We need the lid of a small rover's body, five a year, for dry, sandy sites. Measure x back from the front face, y from the middle, z up from the seam.

- Lower half: 175 x 108 mm, corners R3, walls 2.4. M3 threads 6.5 mm in from both edges at each corner. A tongue 1 thick and 2 high stands on the inner part of its rear rim, and of its side rims from x 47. Its front rim has a groove instead.
- A fixed beam of bent sheet crosses at x 36.5 to 38, underside z 41.8. Its two ends run forward to x 6, outside y ±52.7, so the front corner screws can be reached from above. The lid must slide in level, 43 mm forward.
- Metal walls stand at y ±54.3.
- A deck rail rests at z 40, M3 screws at x 149.5, y ±24. It carries about 1 N.
- Camera in the front wall at z 23: lens ring 14, M2.5 screws on 30 x 14.
- Lead grommets, hole 10, groove 2.4, at (115, -44) and (164, -35.5).

Five lids a year suit filament printing. PETG is tough enough for a box that carries little more than a deck rail. It prints on its roof, so the open side faces up.

The slide decides the seam. Grooves along the sides and rear, with 0.3 mm play, run over the lower half's tongue. At the front a tongue would block the lid's wall, so there the lid carries the lip, 2 mm high, and pushes it into the lower half's groove from inside.

The lid is 40 mm high, which leaves 1.8 mm under the beam. Corner columns take M3 x 40 screws. Their heads sink 5 mm, so 5 mm of thread bites below. Each screw seat hangs over its counterbore in this print position, so it is stepped into two crossed bridges.

Two 9 mm bosses hold heat-set inserts for the rail. The lens opening is 15 mm, with a 45 degree roof turned toward the seam, which is up when printing.

The part in CadQuery (millimetres):

```python
"""Upper shell."""

from math import radians, sin
import cadquery as cq

M25_CLEAR = 2.9
M3_CLEAR = 3.4
INSERT_D = 4
INSERT_DEPTH = 7.5
BOSS_D, LAYER = 9, 0.2
EDGE = 0.4
CBORE_DEPTH = 5
LEFT, RIGHT = -1, 1
SIDES = (LEFT, RIGHT)
BODY_L, BODY_W, SHELL_H, BODY_R, BODY_Z = 175, 108, 40, 3, 109
SEAM_Z = BODY_Z + SHELL_H
WALL = 2.4
ROOF_CHAMFER = 0.8
LIP_T = 1
LIP_H = 2
LIP_PLAY = 0.3
CORNER_INSET = 6.5
CORNER_BLOCK = 11
CORNER_CBORE_D = 6.4
CORNERS = [(x, s * (BODY_W / 2 - CORNER_INSET)) for x in (CORNER_INSET, BODY_L - CORNER_INSET) for s in SIDES]
SOLAR_HOLE = (115, -44)
BOND_HOLE = (164, -35.5)
ROOF_HOLE_D = 10
DECK_SCREW_X = (28, 149.5)
RAIL_SCREW_Y = 24
CAMERA_Z = 172
CAMERA_PITCH = (30, 14)
LENS_ROOM_D = 15


def body_plan(inset, height):
    return (
        cq.Workplane("XY", origin=(BODY_L / 2, 0, 0))
        .rect(BODY_L - 2 * inset, BODY_W - 2 * inset)
        .extrude(height)
        .edges("|Z")
        .fillet(max(BODY_R - inset, EDGE))
    )


def body_room(height):
    blocks = (
        cq.Workplane("XY", origin=(BODY_L / 2, 0, 0))
        .rarray(BODY_L, BODY_W, 2, 2)
        .rect(2 * CORNER_BLOCK, 2 * CORNER_BLOCK)
        .extrude(height)
        .edges("|Z")
        .fillet(BOSS_D / 2)
    )
    return body_plan(WALL, height).cut(blocks)


def teardrop(d, depth):
    """A lying hole that prints without support: a 45 degree roof, cut off just over the circle."""
    side, top = d / 2 * sin(radians(45)), d / 2 + LAYER
    return (
        cq.Workplane("YZ")
        .moveTo(-side, side)
        .threePointArc((0, -d / 2), (side, side))
        .lineTo(2 * side - top, top)
        .lineTo(top - 2 * side, top)
        .close()
        .extrude(depth)
    )


def seam_groove(height):
    """Room for the lip along the seam: between the corner blocks of the rear wall, and along both sides."""
    rear = cq.Workplane("XY", origin=(BODY_L, 0, 0)).box(
        2 * BODY_R, BODY_W - 2 * (CORNER_BLOCK + LIP_PLAY), height, centered=(True, True, False)
    )
    sides = cq.Workplane("XY", origin=(BODY_R, 0, 0)).box(
        BODY_L - 2 * BODY_R + LIP_PLAY, BODY_W, height, centered=(False, True, False)
    )
    ring = body_plan(WALL - LIP_T - LIP_PLAY, height).cut(body_plan(WALL + LIP_PLAY, height))
    return ring.intersect(rear.union(sides))


rail_holes = [(DECK_SCREW_X[1], s * RAIL_SCREW_Y) for s in SIDES]

front_lip = cq.Workplane("XY", origin=(WALL - LIP_T, 0, -LIP_H)).box(
    LIP_T, BODY_W - 2 * (CORNER_BLOCK + 2 * LIP_PLAY), LIP_H, centered=(False, True, False)
)
bosses = (
    cq.Workplane("XY", origin=(0, 0, SHELL_H))
    .pushPoints(rail_holes)
    .circle(BOSS_D / 2)
    .extrude(-(INSERT_DEPTH + 2))
)

shell = (
    body_plan(0, SHELL_H)
    .faces("<Z").edges().chamfer(EDGE)
    .faces(">Z").edges().chamfer(ROOF_CHAMFER)
    .cut(body_room(SHELL_H - WALL))
    .cut(seam_groove(LIP_H + LIP_PLAY))
    .union(front_lip)
    .union(bosses)
    .faces(">Z")
    .workplane(origin=(0, 0, SHELL_H))
    .pushPoints(rail_holes)
    .hole(INSERT_D, INSERT_DEPTH + 2)
    .pushPoints(CORNERS)
    .cboreHole(M3_CLEAR, CORNER_CBORE_D, CBORE_DEPTH)
    .pushPoints([SOLAR_HOLE, BOND_HOLE])
    .hole(ROOF_HOLE_D, WALL)
)

# the screw's seat prints as two crossed bridges
step = (
    cq.Workplane("XY")
    .circle(CORNER_CBORE_D / 2)
    .extrude(-LAYER)
    .intersect(cq.Workplane("XY").box(2 * CORNER_CBORE_D, M3_CLEAR, 4 * LAYER))
    .union(cq.Workplane("XY").rect(M3_CLEAR, M3_CLEAR).extrude(-2 * LAYER))
)
for x, y in CORNERS:
    shell = shell.cut(step.translate((x, y, SHELL_H - CBORE_DEPTH)))

lens_room = teardrop(LENS_ROOM_D, WALL).rotate((0, 0, 0), (1, 0, 0), 180).translate((0, 0, CAMERA_Z - SEAM_Z))
camera_holes = (
    cq.Workplane("YZ", origin=(0, 0, CAMERA_Z - SEAM_Z))
    .rarray(*CAMERA_PITCH, 2, 2)
    .circle(M25_CLEAR / 2)
    .extrude(WALL)
)

result = shell.cut(lens_room).cut(camera_holes)
```
